Floor and rear wall of a toy crane's carriage; 300 a year. Datum: midway between its two 12 mm rods (y ±46); x along them, y rear, z up; mm.

- Rear wall's inner face: y 34.5. It holds:
  - 12 mm bushes at x −45, −3, 45, z 19
  - ties with 6 mm pilots: x ±64, z 33
  - two motor feet about x −22 and 26, z −25: M4 screws ±10 into the feet's own nuts, 2.5 mm pins ±18
  - rod retainers, M4: x ±63, z −13.3
  - cable grommet, 10 mm: x −58, z −32
- Front plate, inner face y −34.5: M4 screws x ±59, z −101; bushes and tie holes at the same x and z as the rear wall's.
- Floor, underside z −110: cord bush 12 mm at (−16, −15); socket 12 mm at (58, 8); M3 screws at (±33, 21) and (±45, ±27).
- Top cover: M4 at y 46, z 44.
- Wheels reach z 35.
- Buffers meet the ends at x ±70.
- Cord pull: 66 N peak.

Gears and shafts must keep their places, so everything on this part that locates them sits in one flat wall. The front plate carries the shafts' other ends, and the ties' pilots keep it in line. The chassis is laser-cut from 2 mm stainless 304 and bent. Bush seats, tie pilots and pin holes are reamed, because they set the shafts' line and the gears' mesh. Except at the motor feet, the M3 and M4 holes are tapped in the sheet, which saves nuts inside a crowded box.

The wall is 140 mm long, so its ends meet the buffers squarely. The floor folds forward from it and ends in two lips, each 22 mm wide, that take the front plate's screws. With that plate off, shafts and motors go in from the front.

At the top a flange turns outward over the rear rod and carries the cover, 7 mm above the wheels. The wall also has a window of 104 by 48 mm below the motor feet.

The 66 N is shared with the front plate and is light for 2 mm sheet.

CAD program (build123d, mm):

```python
"""Chassis."""

from math import cos, radians, sin
from build123d import *

BAR = 12
ROD_Y = 46
WHEEL_D = 26
AXLE_Z = (BAR + WHEEL_D) / 2
AXLE_X = 45
DRUM_X = -3
KEEP_GAP = 1.3
MESH = 19.03
MOTOR_BACK = 30
FOOT_SCREWS = (-10, 10)
FOOT_BACK = 14
FOOT_PINS = (-18, 18)
FOOT_PIN = 2.5
TIES = [(-64, 33), (64, 33)]
TIE_PILOT = 6
CHASSIS_X, CHASSIS_Y, CHASSIS_T, CHASSIS_Z = 70, 34.5, 2, (-110, 44)
LIP_X, LIP_Z, SKIRT_SCREWS, SKIRT_SCREW_Y = (-59, 59), -101, (-45, 45), 27
RETAINER_X = (-63, 63)
RETAINER_D = 12
RETAINER_Z = -(BAR + RETAINER_D) / 2 - KEEP_GAP
GROMMET_HOLES = (10, 7)
LOOP_AT = (-58, -32)
CLAW_SOCKET = (58, 8)
SOCKET_D = 12
STRIP_Y = 21
STRIP_SCREWS = (-33, 33)
CORD = 2
CORD_Y = -15
PULLEY_D = 14
DRUM_D = 24
LAYERS = 4
DRUM_FULL = DRUM_D + 2 * LAYERS * CORD
PULLEY_R = (PULLEY_D + CORD) / 2
LEVER_PULLEY = (DRUM_X + (DRUM_FULL - CORD) / 2 - PULLEY_R, -62)
FIXED_PULLEY = (LEVER_PULLEY[0] - 2 * PULLEY_R, -22)
CORD_X = FIXED_PULLEY[0] - PULLEY_R
X, Y, Z = Vector(1, 0, 0), Vector(0, 1, 0), Vector(0, 0, 1)
CUT = Mode.SUBTRACT


def across(axis, at):
    """The sketch plane square to an axis: its coordinates are (y, z), (x, z) or (x, y)."""
    return {"x": Plane.YZ.offset(at), "y": Plane.XZ.offset(-at), "z": Plane.XY.offset(at)}[axis]


def push(sketch, axis, start, end, mode):
    extrude(sketch, abs(end - start), dir={"x": X, "y": Y, "z": Z}[axis] * (1 if end > start else -1), mode=mode)


def outline(plane, corners, radius=0):
    """A polygon; a corner's third number is its own radius."""
    with BuildSketch(plane) as sketch:
        Polygon(*[c[:2] for c in corners], align=None)
        for c in corners:
            if r := (c[2] if len(c) > 2 else radius):
                fillet(sketch.vertices().sort_by_distance((c[0], c[1], 0))[0], r)
    return sketch.sketch


def pad(axis, start, end, places, w, h, radius=0, mode=Mode.ADD):
    """Rectangles about their middles."""
    with BuildSketch(across(axis, start)) as sketch:
        with Locations(*places):
            if radius >= min(w, h) / 2:
                SlotOverall(max(w, h), min(w, h), rotation=0 if w > h else 90)
            elif radius:
                RectangleRounded(w, h, radius)
            else:
                Rectangle(w, h)
    push(sketch.sketch, axis, start, end, mode)


def disc(axis, start, end, places, d, mode=Mode.ADD):
    with BuildSketch(across(axis, start)) as sketch:
        with Locations(*places):
            Circle(d / 2)
    push(sketch.sketch, axis, start, end, mode)


def block(xs, ys, zs, mode=Mode.ADD):
    with Locations((sum(xs) / 2, sum(ys) / 2, sum(zs) / 2)):
        Box(abs(xs[1] - xs[0]), abs(ys[1] - ys[0]), abs(zs[1] - zs[0]), mode=mode)


def flange(at, out, up, width, leg, t, angle=90, corner=2, radius=None):
    """A bend and a flat leg on a sheet's edge. at: the middle of that edge on the face inside the bend. Gives the leg's plane."""
    out, up, r = Vector(out), Vector(up), radius or t
    side, centre, a = out.cross(up), Vector(at) + up * r, radians(angle)
    revolve(outline(Plane(at, side, -out), [(-width / 2, -t), (width / 2, -t), (width / 2, 0), (-width / 2, 0)]), Axis(centre, side), angle)
    normal = up * cos(a) - out * sin(a)
    plane = Plane(centre - normal * r, side, normal)
    corners = leg if isinstance(leg, list) else [(-width / 2, 0), (width / 2, 0), (width / 2, leg, corner), (-width / 2, leg, corner)]
    extrude(outline(plane, corners), t, dir=-normal)
    return plane


CHASSIS_OUT = CHASSIS_Y + CHASSIS_T
CARRIAGE_SHAFTS = [(x, AXLE_Z) for x in (AXLE_X, -AXLE_X, DRUM_X)]
CARRIAGE_FOOT, CARRIAGE_PINS = [[(gear - MESH + x, AXLE_Z - MOTOR_BACK - FOOT_BACK) for gear in (AXLE_X, DRUM_X) for x in places] for places in (FOOT_SCREWS, FOOT_PINS)]
BUSH_D = 12


def chassis_wall(side, low):
    """One wall with its bush seats and the flange for the top cover."""
    top, inside, outside = CHASSIS_Z[1] - 2 * CHASSIS_T, side * CHASSIS_Y, side * CHASSIS_OUT
    block((-CHASSIS_X, CHASSIS_X), (inside, outside), (low, top))
    flange((0, outside, top), Z, Y * side, 2 * CHASSIS_X, 13, CHASSIS_T)
    disc("z", top, CHASSIS_Z[1], [(0, side * ROD_Y)], 4, CUT)
    disc("y", inside, outside, CARRIAGE_SHAFTS, BUSH_D, CUT)
    disc("y", inside, outside, [(x, RETAINER_Z) for x in RETAINER_X], 4, CUT)
    disc("y", inside, outside, TIES, TIE_PILOT, CUT)


t, low = CHASSIS_T, CHASSIS_Z[0]
with BuildPart() as chassis:
    block((-CHASSIS_X, CHASSIS_X), (2 * t - CHASSIS_Y, CHASSIS_Y - t), (low, low + t))
    flange((0, CHASSIS_Y - t, low + t), Y, Z, 2 * CHASSIS_X, 5, t, corner=0)
    for x in LIP_X:
        flange((x, 2 * t - CHASSIS_Y, low + t), -Y, Z, 2 * (CHASSIS_X - abs(x)), 10, t)
    chassis_wall(1, low + 2 * t)
    disc("y", CHASSIS_Y, CHASSIS_OUT, CARRIAGE_FOOT, 4.5, CUT)
    disc("y", CHASSIS_Y, CHASSIS_OUT, CARRIAGE_PINS, FOOT_PIN, CUT)
    disc("y", CHASSIS_Y, CHASSIS_OUT, [LOOP_AT], GROMMET_HOLES[0], CUT)
    pad("y", CHASSIS_Y, CHASSIS_OUT, [(0, -66)], 104, 48, 6, CUT)
    disc("y", -CHASSIS_Y, t - CHASSIS_Y, [(x, LIP_Z) for x in LIP_X], 4, CUT)
    disc("z", low, low + t, [(CORD_X, CORD_Y)], BUSH_D, CUT)
    disc("z", low, low + t, [CLAW_SOCKET], SOCKET_D + 0.2, CUT)
    disc("z", low, low + t, [(x, STRIP_Y) for x in STRIP_SCREWS], 3, CUT)
    disc("z", low, low + t, [(x, s * SKIRT_SCREW_Y) for x in SKIRT_SCREWS for s in (-1, 1)], 3, CUT)

result = chassis.part
```
